A round recess in a painted iron casting hides the head of a pivot pin, and has to be closed against scale and oil mist. The recess is 86 mm H7 and at least 16 mm deep, measured from its floor to the casting's face. Its mouth has a 1 mm chamfer. The pin's head fills a 76 mm circle up to 6 mm above the floor, and screw heads on it, within a 75 mm circle, reach 12 mm. The site may be anywhere from 5 to 40 °C. The cover carries no load, but must stay put while the arm moves, and come off by hand tools when the pin is pulled. Two are used per robot, 600 a year.

The cap must grip without screws, because the pin's head takes up the floor. Acetal is tough, resists oil and gives a little, so it can be pressed in. At 600 a year it is turned from black rod, without paying for a mould.

The skirt is 86.08 mm across, a light press, and 8 mm long, so it ends 2 mm above the pin's head. Plastic shrinks more than iron. From 20 to 5 °C the cap loses 0.13 mm more than the bore, which is more than the press. An O-ring of 1.8 mm cord in a 1.5 mm groove therefore seals it, and still holds it in the cold.

The inside is hollowed to 76 mm, and the roof lies 2 mm above the screw heads. A rim 90 mm across and 2 mm thick rests on the casting's face. It stops the cap at its depth and gives an edge to prise.

CAD program (FreeCAD, mm):

```python
"""Pin cap. Its O-ring still holds it when the cold has shrunk the plastic.

z = 0 is the casting's face, and the skirt runs down from it; the recess's floor lies at z = -16 or lower.
"""

import FreeCAD as App
import Part
from FreeCAD import Vector

CHAMFER = 0.6
GROOVE_DEEP = 1.5
GROOVE_WIDE = 2.5
CAP, CAP_THICK, CAP_BORE, CAP_SKIRT = 90, 2, 86, 8


def turned(profile):
    """A profile of (radius, height) revolved about z."""
    points = [Vector(r, 0, z) for r, z in profile]
    face = Part.Face(Part.makePolygon(points + points[:1]))
    return face.revolve(Vector(0, 0, 0), Vector(0, 0, 1), 360)


def ring_groove(d, z):
    """The groove of a small O-ring in a shaft along z."""
    inner, outer = d / 2 - GROOVE_DEEP, (d + 1) / 2
    low, high = z - GROOVE_WIDE / 2, z + GROOVE_WIDE / 2
    return turned([(inner, low), (outer, low), (outer, high), (inner, high)])


skirt_radius = (CAP_BORE + 0.08) / 2
bore_radius = (CAP_BORE - 10) / 2

CAP_PROFILE = [
    # outside
    (skirt_radius - CHAMFER, -CAP_SKIRT),
    (skirt_radius, -CAP_SKIRT + CHAMFER),
    (skirt_radius, 0),
    (CAP / 2 - CHAMFER, 0),
    (CAP / 2, CHAMFER),
    (CAP / 2, CAP_THICK - CHAMFER),
    (CAP / 2 - CHAMFER, CAP_THICK),
    # bore
    (0, CAP_THICK),
    (0, -2),
    (bore_radius, -2),
    (bore_radius, -CAP_SKIRT + CHAMFER),
    (bore_radius + CHAMFER, -CAP_SKIRT),
]

cap = turned(CAP_PROFILE)
cap = cap.cut(ring_groove(CAP_BORE, -CAP_SKIRT / 2))

result = cap
Part.show(result)
```
